Between a ball screw's bearing block and its servo motor, one part must centre the motor, clamp the bearings and enclose the coupling. Take the screw axis at the block's face as datum. The block has a 22 mm bore whose bearing lies 2 mm deep under a 0.2 mm shim, and M3 threads 7 mm deep at ±19.5 across, 9 below and 3 above. The screw ends 18.5 mm out and carries a nut, 14 across flats, from 3.5 to 10; the coupling, 25 mm in diameter, runs from 10.5 to 36.5. The motor is 60 mm square with a 50 x 3 mm pilot, M4 screws on a 70 circle and an 11 x 30 shaft. A clear cover on top has M2.5 screws at ±21, 17.5 out. Nut and coupling must be reachable. The deck is 42 mm below the axis. Peak load is 2160 N toward the motor and 1.9 N m; 200 a year.

Length comes first. At 50 mm, the motor's shaft ends 20 mm from the block, 1.5 mm short of the screw. I mill the part from a 6061 block in three set-ups, and it is then anodised; 200 a year would not repay a casting tool and its machining.

A spigot of 21.97 mm, 1.8 mm long, centres the housing in the bearing bore and, with the 0.2 mm shim, presses on the outer ring. A 50 mm bore at the other end takes the motor's pilot. Between them, a pocket 31 mm wide opens upward for tools to reach the nut and coupling, and a 28 mm throat clears the coupling by 1.5 mm all round.

The neck is 52 x 36 mm; only the 14 mm motor flange is 60 square. Four long M3 screws tie the housing to the block. The axis lies 9 mm above the lower pair and 3 mm below the upper, so the upper pair takes three quarters of the 2160 N: 810 N each, about 161 MPa in the thread. Their heads are sunk inside the pilot bore, so the motor covers them.

The model, in OpenSCAD:

```openscad
// Y housing.

$fn = 96;
eps = 0.01;

LEAD_IN = 0.5;  // chamfer on bores; the spigot has half of it
DRILL_POINT = 140;

// M2.5 and M3
pitch = 0.45;
clearance = 3.4;
counterbore = 6;

bearing_d = 22;  // outside

// Face of a servo motor, and the coupling housing that takes it.
pilot = 50;
motor_circle = 70;
motor_screw = 4;
coupling = 25;
plate = [60, 60, 14];  // the housing's flange: wide, high, thick
neck = [52, 36];  // the housing's neck: wide, high
pocket = 31;
throat = 28;
ties = 19.5;  // the long screws, from the middle
window = 21;  // the window's screws, from the middle
window_screw = 2.5;
window_deep = 5.5;

STEP = 2;  // the bearings lie so far behind the block's face
SHIM_T = 0.2;
SPIGOT_L = STEP - SHIM_T;
SPIGOT_PLAY = 0.03;
RING_STEP = 3.5;  // a shoulder's bore is this much under the bearing's outside
HOUSING_L = 50;
HOUSING_WALL = 4;
POCKET_L = 31.5;
POCKET_R = 4.2;
PILOT_DEEP = 3.5;
TIES_Z = [-9, 3];
TIE_SINK = 11;
FLANGE_HOLES = [3, 2, 25];  // two spot holes on top of the large housing's flange: diameter, deep, from the middle

pocket_floor = -coupling / 2 - 2.5;
throat_deep = HOUSING_L - HOUSING_WALL - POCKET_L + POCKET_R;
window_l = HOUSING_L - plate[2] - 1;

// Turns z into x, with the children's x along y.
module along_x(x, y = 0, z = 0) {
    translate([x, y, z]) rotate([90, 0, 90]) children();
}

module rectangle(wide, high, corner) {
    offset(r = corner) square([wide - 2 * corner, high - 2 * corner], center = true);
}

// A flat-bottomed hole, down from the origin.
module hole(d, depth) {
    translate([0, 0, -depth]) cylinder(h = depth + eps, d = d);
}

// A hole with a drill point below its full diameter.
module drill(d, depth) {
    rotate_extrude()
        polygon([[0, eps], [0, -depth - d / 2 / tan(DRILL_POINT / 2)], [d / 2, -depth], [d / 2, eps]]);
}

// A flat-bottomed bore with its lead-in.
module bore(d, depth) {
    hole(d, depth);
    translate([0, 0, -LEAD_IN])
        cylinder(h = LEAD_IN + eps, r1 = d / 2, r2 = d / 2 + LEAD_IN + eps);
}

// The spigot centres the housing and clamps the bearings' outer rings.
module spigot() {
    r = (bearing_d - SPIGOT_PLAY) / 2;
    c = LEAD_IN / 2;
    along_x(0) rotate_extrude()
        polygon([[0, -SPIGOT_L], [r - c, -SPIGOT_L], [r, -SPIGOT_L + c], [r, 1], [0, 1]]);
}

module housing_holes() {
    // spots
    for (side = [-1, 1])
        translate([HOUSING_L - plate[2] / 2, side * FLANGE_HOLES[2], plate[1] / 2])
            drill(FLANGE_HOLES[0], FLANGE_HOLES[1]);

    // ties
    for (side = [-1, 1], z = TIES_Z)
        along_x(HOUSING_L, side * ties, z) {
            hole(clearance, HOUSING_L + eps);
            hole(counterbore, TIE_SINK);
        }

    // motor
    for (a = [-1, 1], b = [-1, 1])
        along_x(HOUSING_L, a * motor_circle / sqrt(8), b * motor_circle / sqrt(8))
            hole(motor_screw, plate[2] + eps);

    // window
    for (side = [-1, 1])
        translate([window_l / 2, side * window, neck[1] / 2]) {
            hole(window_screw, window_deep);
            drill(window_screw - pitch, window_deep + 2 * pitch);
        }
}

// The housing lies along x on the screw's axis, and starts at the bearing block's face.
module coupling_housing() {
    difference() {
        union() {
            along_x(0) linear_extrude(HOUSING_L - plate[2] + 1) rectangle(neck[0], neck[1], 1);
            along_x(HOUSING_L - plate[2]) linear_extrude(plate[2]) rectangle(plate[0], plate[1], 1);
            spigot();
        }
        along_x(-HOUSING_WALL - 1)
            cylinder(h = 2 * (HOUSING_WALL + 1), d = bearing_d - RING_STEP);
        along_x(HOUSING_L) bore(pilot, PILOT_DEEP);
        along_x(HOUSING_L) hole(throat, throat_deep);
        translate([HOUSING_WALL + POCKET_L / 2, 0, pocket_floor])
            linear_extrude(neck[1] / 2 - pocket_floor + eps)
                rectangle(POCKET_L, pocket, POCKET_R);
        housing_holes();
    }
}

coupling_housing();
```
